Two handrails run forward along the shell of a firefighting robot and must end on something solid. The same part holds the shell down in front.

Take x forward from the joint in the hull's cover, y from the centre line, z above ground:
- The rails fall forward at 30°. They end square at x = 119, y = ±252, z = 690, each with an M8 thread.
- The shell's underside falls forward at 14° and passes x = 135 at z = 669. Hand knobs with M8 studs hold it there, at y = ±145.
- The hull's sides stand at y = ±270, with M8 threads at x = 45 and 85, z = 404. Its cover reaches up to z = 502. The heads of the cover's screws at x = 17, y = ±85 and ±253, stand 4.4 mm higher.
- An 88.9 mm water pipe runs along the centre line at z = 548.

A person may put a weight of 1,000 N on one rail. One for each of 100 robots a year.

A plate set square to the rails lets their screws pull flat, so the cross plate leans by the rails' own 30°. Of a 1,000 N load on a rail, 870 N then runs in the plate's plane, where it is stiff. Only 500 N pushes across it, close to the hull's side.

Everything comes from one laser-cut sheet of 4 mm S235. Two cheeks are bent forward along the hull's sides and take the four M8 screws. Two tabs, 34 wide, are bent forward to the shell's 14° slope, with 9 mm holes for the knobs' studs. An M8 weld nut, welded under each hole after bending, takes the stud.

Between the rails the plate's upper edge stays below the shell. Only two ears rise to the rail ends.

An arch 120 wide passes the pipe with about 15 mm on each side. The plate's foot ends 5 mm above the cover and 1 mm above its screws' heads, so the load goes into the hull's sides and not into the cover.

The cheeks stand 541 mm apart inside. At 540 mm, which is just the hull's width, paint alone would make them bind. The extra millimetre gives 0.5 mm of room on each side, and the screws draw the cheeks in.

The model, in FreeCAD:

```python
"""Front bow."""

import FreeCAD as App
import Part
from FreeCAD import Vector
from math import cos, radians, sin, tan

CLEAR = {3: 3.4, 4: 4.5, 5: 5.5, 6: 6.6, 8: 9, 10: 11, 12: 13.5, 16: 18}
HULL_HALF = 270
SKIN_T = 4.5
SKIN_TOP = 742


def roof(pitch, roll):
    return Vector(tan(radians(pitch)), tan(radians(roll)), 1).normalize()


VALLEY_FLOOR = (Vector(-140, 0, SKIN_TOP), roof(14, 0))
RAIL_Y = 252
RAIL_START = (-597, 947)
RAIL_R = 1560
RAIL_SLOPES = (6, 30)
RAIL_TAIL = 110
PLUG_HEAD = 4
KNOB_AT = (135, 145)
BOW_T = 4
BOW_SCREWS_Z = 404
FRONT_BOW_SCREWS = (45, 85)
FRONT_BOW_HALF = HULL_HALF + 0.5  # the cheeks go over the painted hull with room, and their screws draw them in
X = Vector(1, 0, 0)
Y = Vector(0, 1, 0)
Z = Vector(0, 0, 1)


def polar(r, angle, centre=(0, 0)):
    return centre[0] + r * cos(radians(angle)), centre[1] + r * sin(radians(angle))


def outline(corners, origin, x_dir, y_dir):
    """A polygon from corners (x, y) or (x, y, radius)."""
    points = [origin + x_dir * c[0] + y_dir * c[1] for c in corners]
    bends = []
    for i, (p, c) in enumerate(zip(points, corners)):
        if len(c) == 2:
            bends.append((p,))
            continue
        radius = c[2]
        back = (points[i - 1] - p).normalize()
        ahead = (points[(i + 1) % len(points)] - p).normalize()
        half = back.getAngle(ahead) / 2
        reach = radius / tan(half)
        middle = p + (back + ahead).normalize() * (radius / sin(half) - radius)
        bends.append((p + back * reach, middle, p + ahead * reach))
    edges = []
    for bend, following in zip(bends, bends[1:] + bends[:1]):
        if len(bend) == 3:
            edges.append(Part.Arc(*bend).toShape())
        edges.append(Part.LineSegment(bend[-1], following[0]).toShape())
    return Part.Face(Part.Wire(edges))


def folded(line, t, r, origin, x_dir, y_dir):
    """Section of a bent sheet. line runs along one face; the metal lies to its left; r is the inner radius."""
    points = [Vector(p[0], p[1], 0) for p in line]
    ways = [(b - a).normalize() for a, b in zip(points, points[1:])]
    near, far = [], []
    for p, before, after in zip(points, ways[:1] + ways, ways + ways[-1:]):
        q = p + Z.cross(before + after) * (t / (1 + before.dot(after)))
        turn = before.cross(after).z
        radii = [(), ()] if abs(turn) < 1e-6 else [(r + t,), (r,)] if turn > 0 else [(r,), (r + t,)]
        near.append((p.x, p.y, *radii[0]))
        far.append((q.x, q.y, *radii[1]))
    return outline(near + far[::-1], origin, x_dir, y_dir)


def drill(places, way, d, reach):
    """Cutters for through holes along way, so far to either side of each place."""
    return [Part.makeCylinder(d / 2, 2 * reach, p - way * reach, way) for p in places]


def both(half):
    return -half, half


def height(facet, x, y=0, under=0):
    """The z of a roof facet, or of a face that lies under it by so much."""
    p, n = facet
    return p.z - (n.x * (x - p.x) + n.y * (abs(y) - p.y) + under) / n.z


KNOB_PLACES = [Vector(KNOB_AT[0], y, height(VALLEY_FLOOR, *KNOB_AT)) for y in both(KNOB_AT[1])]
RAIL_CENTRE = polar(-RAIL_R, 90 - RAIL_SLOPES[0], RAIL_START)
RAIL_BEND_END = polar(RAIL_R, 90 - RAIL_SLOPES[1], RAIL_CENTRE)
RAIL_END = polar(RAIL_TAIL, -RAIL_SLOPES[1], RAIL_BEND_END)
RAIL_WAY = Vector(cos(radians(RAIL_SLOPES[1])), 0, -sin(radians(RAIL_SLOPES[1])))


def in_side_view(point, y=0):
    return Vector(point[0], y, point[1])


BOW_ORIGIN = in_side_view(RAIL_END) + RAIL_WAY * PLUG_HEAD  # on the front bow's rear face
BOW_UP = RAIL_WAY.cross(Y)  # runs up that face
BOW_FOOT, BOW_EAR, BOW_TAB = -208, 13, (128, 162)


def make_front_bow():
    """A sloping cross plate: the rails end on it, two tabs carry the shell, two cheeks lap the hull's sides."""
    up, side = BOW_UP, FRONT_BOW_HALF
    floor = VALLEY_FLOOR[0] - VALLEY_FLOOR[1] * SKIN_T
    knee = (floor - BOW_ORIGIN).dot(VALLEY_FLOOR[1]) / up.dot(VALLEY_FLOOR[1])
    shoulder, inner, cheek_top = knee - 22, side - BOW_T, -60

    def spot(v, w=0):
        p = BOW_ORIGIN + up * v + RAIL_WAY * w
        return p.x, p.z

    half = [(60, BOW_FOOT), (inner, BOW_FOOT), (inner, BOW_EAR, 10), (RAIL_Y - 16, BOW_EAR, 10), (RAIL_Y - 50, shoulder)]
    arch = [(-60, BOW_FOOT + 130, 25), (60, BOW_FOOT + 130, 25)]
    corners = half + [(-p[0], *p[1:]) for p in half[::-1]] + arch
    plate = outline(corners, BOW_ORIGIN, Y, up).extrude(RAIL_WAY * BOW_T)
    parts = []
    tip = KNOB_AT[0] + 18
    for s in (-1, 1):
        line = [(tip, height(VALLEY_FLOOR, tip, 0, SKIN_T)), spot(knee), spot(shoulder)]
        tab = folded(line, BOW_T, BOW_T, Y * (s * BOW_TAB[0]), X, Z)
        parts.append(tab.extrude(Y * (s * (BOW_TAB[1] - BOW_TAB[0]))))
        # x outward, y forward
        line = [(inner - 5, 0), (side + BOW_T, 0), (side + BOW_T, 20)]
        fold = folded(line, BOW_T, BOW_T, BOW_ORIGIN + up * BOW_FOOT, Y * s, RAIL_WAY)
        parts.append(fold.extrude(up * (cheek_top - BOW_FOOT)))
        low = BOW_SCREWS_Z - 16
        cheek = [spot(BOW_FOOT, 20), (FRONT_BOW_SCREWS[0] - 18, low, 8), (FRONT_BOW_SCREWS[1] + 20, low, 8), spot(cheek_top, 20)]
        parts.append(outline(cheek, Y * (s * side), X, Z).extrude(Y * (s * BOW_T)))
    bow = plate.multiFuse(parts).removeSplitter()

    holes = drill([BOW_ORIGIN + Y * y for y in both(RAIL_Y)], RAIL_WAY, CLEAR[8], 6)
    holes += drill(KNOB_PLACES, VALLEY_FLOOR[1], CLEAR[8], 12)
    holes += drill([Vector(x, 0, BOW_SCREWS_Z) for x in FRONT_BOW_SCREWS], Y, CLEAR[8], side + 20)
    return bow.cut(holes)


result = make_front_bow()
Part.show(result)
```
